A lying suction tank needs its cylindrical shell. The tank must hold at least 2.8 litres of helium, of which its two heads give 0.4. Working pressure reaches 26 bar at most; it is tested at 39 and must not yield. It must never leak.

Datum: the upright axis of the outlet neck.

- Neck spigot 19.9 mm, on the top line. Inlet spigot 15.9, on the same line, 45 behind.
- Heads: steel, 109.4 outside, 42 high with a 10 mm straight skirt. They are set in from the ends and need a stop.
- Two saddles, cut to 114.3 diameter, 180 ahead and 23 behind.
- Cabinet walls 268 ahead and 111 behind limit the whole tank, heads included.

Oil and helium wet the inside. We make 400 a year.

The saddles ask for 114.3 mm outside, which is a standard steel pipe. With a 3 mm wall its bore is 108.3 mm, and 295 mm of it hold 2.72 litres, or 3.1 with the heads. Mild steel welds readily to heads and spigots.

Each end is bored to 109.9 mm, 8 mm deep. The head slips in with 0.5 mm of play and stands on the shoulder, so no jig has to set its depth. The tank then reaches 260 mm ahead of the neck and 103 mm behind it, 8 mm short of both walls.

The bored ends are the thinnest place, with 2.2 mm of wall. At 39 bar they bear 3.9 × 109.9 / 4.4 = 97 MPa. The full wall bears 70 MPa, perhaps two and a half times that at the edge of a hole, still under the steel's 235.

The 20 and 16 mm holes leave 27 mm of metal between them.

The model, in FreeCAD:

```python
"""Tank shell, stood on its front end: z = 0 is that end, the tank's top line faces -Y, and the neck's axis lies at z = 226."""

import FreeCAD as App
import Part
from FreeCAD import Vector

FRONT = Vector(0, -1, 0)
THICK = 3.04
HEAD_LAP = 8
HEAD_PLAY = 0.5
LARGE_STUB = (19.05, 16)
VESSEL_WALL = 3
SEAT_CUT = 1.6
TANK_FROM = 49
TANK_D = 114.3
TANK_L = 295
TANK_INLET_Y = 320
TANK_OUTLET_Y = 275
TANK_BORE = TANK_D - 2 * VESSEL_WALL
TANK_HEAD = (TANK_BORE + SEAT_CUT - HEAD_PLAY, THICK, 32)
NECK = (22.225, 20)


def rod(d, start, way, length):
    return Part.makeCylinder(d / 2, length, start, way)


def bore(shape, d, start, way, depth):
    return shape.cut(rod(d, start, way, depth))


def ring(inside, outside, length):
    piece = Part.makeCylinder(outside / 2, length)
    return piece.cut(Part.makeCylinder(inside / 2, length))


def head_seats(shape, head, length, *ends):
    """Bored into the lower (-1) or upper (1) end of a shell; the head's rim stands on the shoulder."""
    for end in ends:
        start = Vector(0, 0, length if end > 0 else 0)
        shape = bore(shape, head[0] + HEAD_PLAY, start, Vector(0, 0, -end), HEAD_LAP)
    return shape


shell = ring(TANK_BORE, TANK_D, TANK_L)
shell = head_seats(shell, TANK_HEAD, TANK_L, -1, 1)
for d, y in ((LARGE_STUB[1], TANK_INLET_Y), (NECK[1], TANK_OUTLET_Y)):
    shell = bore(shell, d, Vector(0, 0, y - TANK_FROM), FRONT, TANK_D)

result = shell
Part.show(result)
```
